Each drive wheel of a 192 kg robot hangs on a fixed 17 mm axle. The axle needs a carrier that slides up and down with it.

Origin: the axle's axis, in the plane of the guides.
- Two vertical shoulder screws of 304 stainless are fixed in the carrier, 27 mm ahead of and behind the origin. Each has a 12 mm shank and an M10 thread 16 mm long, and they slide in bushes above.
- The wheel's middle is 52 mm outboard and carries up to 942 N.
- Drive torque on the axle peaks at 20 N m; the axle has a flat and must be removable.
- A spring 28 mm outside presses down midway between the screws with 380 N.
- The upper stop is 24 mm above the axis.
- Room: ±39 mm lengthwise, 28 mm inboard, 29 mm outboard and 23 mm below.
- 4,000 a year, in a wet place.

The wheel's overhang decides this part: 942 N × 52 mm is 49 N m, or 24.5 N m for each guide screw. In the 12 mm shank that is 144 MPa. In the M10 thread's core it would be about 460 MPa, so the thread must not carry it. I bore sockets 20 mm deep for the shanks and put the threads below them.

The section is constant from top to bottom, apart from holes and a lengthwise groove in the underside, 1 mm wide and 0.3 mm deep. I extrude it in 6063-T6 and saw slices 45 mm high, 76 × 52 mm over all, with both ends stepped down to 36 mm. The slices are milled, drilled and anodised. Lengthwise, 1 mm is left each side.

The axle's bore runs across the middle. Two M8 set screws press on its flat; they pass either side of one guide screw's thread, with 3 mm of metal between. A pocket 29 mm wide and 6 mm deep centres the spring, and 9.5 mm remains between it and the bore.

CAD program (CadQuery, mm):

```python
"""Axle block. It slides up and down in the wheel bracket, on two guide screws. The origin lies on the floor, 85 mm under the brief's; x points outboard."""

import cadquery as cq

SIDES = (1, -1)  # the guide screws stand on both sides of the axle
FLOOR_Z = 110
WHEEL_D = 170
AXLE_Z, AXLE_D = WHEEL_D / 2, 17
BLOCK_L, BLOCK_W, BLOCK_Z, BLOCK_SEAM = 52, 76, (64, FLOOR_Z - 1), (1, 0.3)
GUIDE_Y = 27
GUIDE_D = 12
GUIDE_THREAD = (10, 16)
GUIDE_SUNK, GUIDE_LEAD_IN = 20, 0.5  # their shoulders stand in bored H7 sockets of the block, which take the wheel's overhang
SPRING_POCKET = (29, 6)
SET_SCREWS = (-14, -38)

BLOCK_NOSE, BLOCK_SHOULDER = 8, 13  # the step at both ends of the block
BLOCK_TAPS, BLOCK_TAP_DEPTH, BLOCK_TAP_DRILL = [(0, s * GUIDE_Y) for s in SIDES], GUIDE_THREAD[1] + 3, (8.5, 2.5)  # the core hole, and how far it runs past the thread

(low, high), (seam, deep) = BLOCK_Z, BLOCK_SEAM
top = (0, 0, high)

body = (
    cq.Workplane("XY", origin=(0, 0, low))
    .rect(BLOCK_L, BLOCK_W - 2 * BLOCK_SHOULDER)
    .extrude(high - low)
    .union(
        cq.Workplane("XY", origin=(0, 0, low))
        .rect(BLOCK_L - 2 * BLOCK_NOSE, BLOCK_W)
        .extrude(high - low)
    )
)

axle = cq.Workplane("YZ", origin=(0, 0, AXLE_Z)).circle(AXLE_D / 2).extrude(BLOCK_L / 2, both=True)
seam_groove = cq.Workplane("XY", origin=(0, 0, low)).box(seam, BLOCK_W, deep, centered=(True, True, False))
set_screws = (
    cq.Workplane("XZ", origin=(0, 0, AXLE_Z))
    .pushPoints([(BLOCK_L / 2 + s, 0) for s in SET_SCREWS])
    .circle(8 / 2)
    .extrude(-BLOCK_W)
)

result = (
    body.cut(axle)
    .cut(seam_groove)
    .faces(">Z").workplane(origin=top)
    .pushPoints(BLOCK_TAPS)
    .hole(GUIDE_D, GUIDE_SUNK)
    .faces(">Z").edges("%CIRCLE")
    .chamfer(GUIDE_LEAD_IN)
    .faces(">Z").workplane(origin=top)
    .pushPoints(BLOCK_TAPS)
    .hole(GUIDE_THREAD[0], GUIDE_SUNK + BLOCK_TAP_DEPTH)
    .faces(">Z").workplane(origin=top)
    .pushPoints(BLOCK_TAPS)
    .hole(BLOCK_TAP_DRILL[0], GUIDE_SUNK + BLOCK_TAP_DEPTH + BLOCK_TAP_DRILL[1])
    .faces(">Z").workplane(origin=top)
    .hole(*SPRING_POCKET)
    .cut(set_screws)
)
```
